- Fixed pivot for a short link that carries one corner of a castor chassis under a treatment table.
- Datum: the flat inner face of a base rail, a 30 x 60 mm tube of S355 steel with a 2 mm wall. The stud stands square on it and is never removed.
- Link: 5 mm plate with a 10.5 mm hole, its middle plane 7.5 mm from the datum. It must turn freely, stay on the stud, and come off for service.
- Motion: 95 degrees, a few times a day at most.
- Load: 1,500 N square to the stud, when a patient sits on the table's foot end with the castors down.
- Made in pairs, one for each side: 600 a year.

A stepped stud gives the link its distance from the rail without a loose spacer. The 16 mm collar is 4.6 mm long and is welded to the rail. The pin is 10 mm across, and a groove 8 mm in diameter takes a standard E-clip, which comes off with a screwdriver. Shoulder and clip are 5.8 mm apart, so the 5 mm link has 0.4 mm on each side.

The load acts 2.9 mm from the shoulder: 1,500 N x 2.9 mm = 4.4 Nm, or about 44 MPa in the pin. The pin's strength decides nothing, but the joint to the rail does. There the lever is 7.5 mm and the moment 11.3 Nm. At the edge of a 3 mm fillet, 11 mm from the stud's axis, it bends the 2 mm wall to about 0.9 x 11,250 / (11 x 2²) = 230 MPa. The rail's S355 bears that with a factor of 1.5; S235 would be at its limit. The stud itself must weld well. The stud is S235 rather than a leaded free-cutting steel, which welds badly.

It is turned from bar in one clamping, and its tip has a 0.5 mm chamfer to lead the link on. The pin stays free of paint, so that the link turns and the clip seats.

The model, in CadQuery:

```python
"""Link stud. The origin is the shoulder beside the link: the rail's face, the brief's datum, is at z = 4.6, and the pin points to -z."""

import cadquery as cq

RAIL_TUBE = (30, 60, 2, 4)
PLATE = 5
RAIL_Y = 160
RAIL_IN = RAIL_Y - RAIL_TUBE[0] / 2
LINK_Y = 137.5
PIN_D = 10
PIN_GROOVE = 8
STUD_D = 16
LINK_PLAY = 0.4
CLIP_T = 1
PIN_TIP = 2.5


def pin_end(grip):
    """The end of a pin along -z, with the groove for an E-clip DIN 6799 - 8."""
    r, root, z = PIN_D / 2, PIN_GROOVE / 2, -grip - CLIP_T - 0.05
    return [(0, z - PIN_TIP), (r - 0.5, z - PIN_TIP), (r, z - PIN_TIP + 0.5), (r, z), (root, z), (root, -grip), (r, -grip), (r, 0)]


def stud_profile():
    shoulder = RAIL_IN - LINK_Y - PLATE / 2 - LINK_PLAY
    return pin_end(PLATE + 2 * LINK_PLAY) + [(STUD_D / 2, 0), (STUD_D / 2, shoulder), (0, shoulder)]


profile = stud_profile()

result = cq.Workplane("XZ").polyline(profile).close().revolve(360, (0, 0, 0), (0, 1, 0))
```
